Two AAA cells sit in the belly of a toy's handheld remote, and EN IEC 62115 says a child must not reach them without a tool. Design the lid.

Y runs rearward from the front edge of the housing's opening, X from its centreline, Z up from the outer face. The opening is 55.6 mm wide in a 1.3 mm floor and runs out through the housing's rear edge at Y 46.9. Each side has two notches, 3.4 mm long and 1.4 mm deep, at Y 6.7 and 42.1. Behind the floor's edges there is free height to Z 4 at the notches and for 4 mm in front of them. A boss with a 1.6 mm hole ends at Z 3.2, at Y 4.3. Round it there is a niche 7.4 mm wide, from Y 0.6 to 11.4. The cells' undersides lie at Z 1.75.

The remote weighs about 125 g with cells and will be dropped. Cells are changed a few times a year. 100,000 wanted yearly.

One screw is enough to satisfy the standard if the rest of the lid holds itself, so the lid slides shut and the screw only locks it.

It is an ABS moulding, 55 × 46.8 mm and 1.25 mm thick, which leaves 0.5 mm under the cells. Four toes, each 3 mm long, drop through the notches and slide 3.4 mm forward. They then reach over the housing's floor on both sides with 0.2 mm of play and carry the cells' weight in a fall.

The screw sits at Y 4.3 in a 6.8 mm well that ends at Z 3.2. A 4.4 mm counterbore, 1.9 mm deep, hides the 1.7 mm head of a 2 mm screw. The well fits the niche in both the open and the shut position. The lid must keep its screw: a 2.3 mm clearance hole would let the 2 mm thread fall out at each change of cells, where a child can swallow it, and without it the lid slides open by hand. So the hole is 1.7 mm, and the screw is 10 mm long, with thread on no more than its last 4 mm and a 1.5 mm neck from there to the head. Once the thread has been driven through the 1.3 mm of ABS under the head, the neck turns freely in the hole and the thread cannot be pulled back through it. Drawn back, the screw still reaches Z 7.2, so for the lid to slide, the housing's designer is asked to begin the boss and the niche's roof at Z 7.5 instead of 3.2, and to let the boss's hole reach Z 12.5, which leaves 0.6 mm beyond the screw's tip at 11.9. The niche's walls must still come down to Z 1.3, where they stop the lid as the screw is tightened.

Three shallow grooves near the rear give the thumb a grip for sliding. The rear lower edge is chamfered by 1 mm.

The part in build123d (millimetres):

```python
"""Cell cover. Slides shut toward the front on four toes. One screw locks it, so that the cells come out only with a tool (EN IEC 62115).
Here Y points to the front, and the front edge of the housing's opening lies at Y 6.3."""

import math
from build123d import *

DRAFT = 1
SHELL = 1.3
NECK_HOLE = 1.7  # the screw's 1.5 mm neck turns in it, but its 2 mm thread can't be pulled back through
R_SINK = 4.4
COVER_W = 55
COVER_FROM = -40.6
COVER_TO = 6.2
TOE_YS, TOE_L, TOE_OUT, TOE_PLAY = (-32.4, 3), 3, 1.4, 0.2
COVER_SCREW = (0, 2)
COVER_SINK = 1.9
COVER_WELL_D = 6.8


def tan(degrees):
    return math.tan(math.radians(degrees))


def peg(d, z0, z1, draft=DRAFT, at=(0, 0)):
    """A drafted round boss or core pin, d across at z0, narrowing toward z1."""
    h = abs(z1 - z0)
    plane = Plane((*at, z0), z_dir=(0, 0, z1 - z0))
    return Solid.make_cone(d / 2, d / 2 - h * tan(draft), h, plane) if draft else Solid.make_cylinder(d / 2, h, plane)


def block(x0, x1, y0, y1, z0, z1, draft=DRAFT):
    """A drafted rib or pocket with these sides at z0, narrowing toward z1."""
    rim = lambda z, s: Wire.make_polygon([(x0 + s, y0 + s, z), (x1 - s, y0 + s, z), (x1 - s, y1 - s, z), (x0 + s, y1 - s, z)])
    return Solid.make_loft([rim(z0, 0), rim(z1, abs(z1 - z0) * tan(draft))], ruled=True)


half, plate, toe = COVER_W / 2, SHELL - 0.05, SHELL + TOE_PLAY
with BuildPart() as cover:
    add(block(-half, half, COVER_FROM, COVER_TO, plate, 0))
    chamfer(cover.faces().sort_by(Axis.Z)[0].edges().sort_by(Axis.Y)[0], 1)
    for y in TOE_YS:
        with BuildSketch(Plane.XZ.offset(-y)):
            Polygon((half - 1.3, plate), (half, plate), (half, toe), (half + TOE_OUT, toe), (half + TOE_OUT, toe + SHELL), (half - 1.3, toe + SHELL), align=None)
            mirror(about=Plane.YZ)
        extrude(amount=TOE_L / 2, both=True)
    add(peg(COVER_WELL_D, plate, COVER_SINK + SHELL, at=COVER_SCREW))
    add(peg(R_SINK, 0, COVER_SINK, at=COVER_SCREW), mode=Mode.SUBTRACT)
    add(peg(NECK_HOLE, 0, COVER_SINK + SHELL, 0, COVER_SCREW), mode=Mode.SUBTRACT)
    with BuildSketch():  # thumb grip
        with Locations((0, COVER_FROM + 10)):
            with GridLocations(1, 3, 1, 3):
                SlotOverall(16, 1.4)
    extrude(amount=0.3, mode=Mode.SUBTRACT)

result = cover.part
```
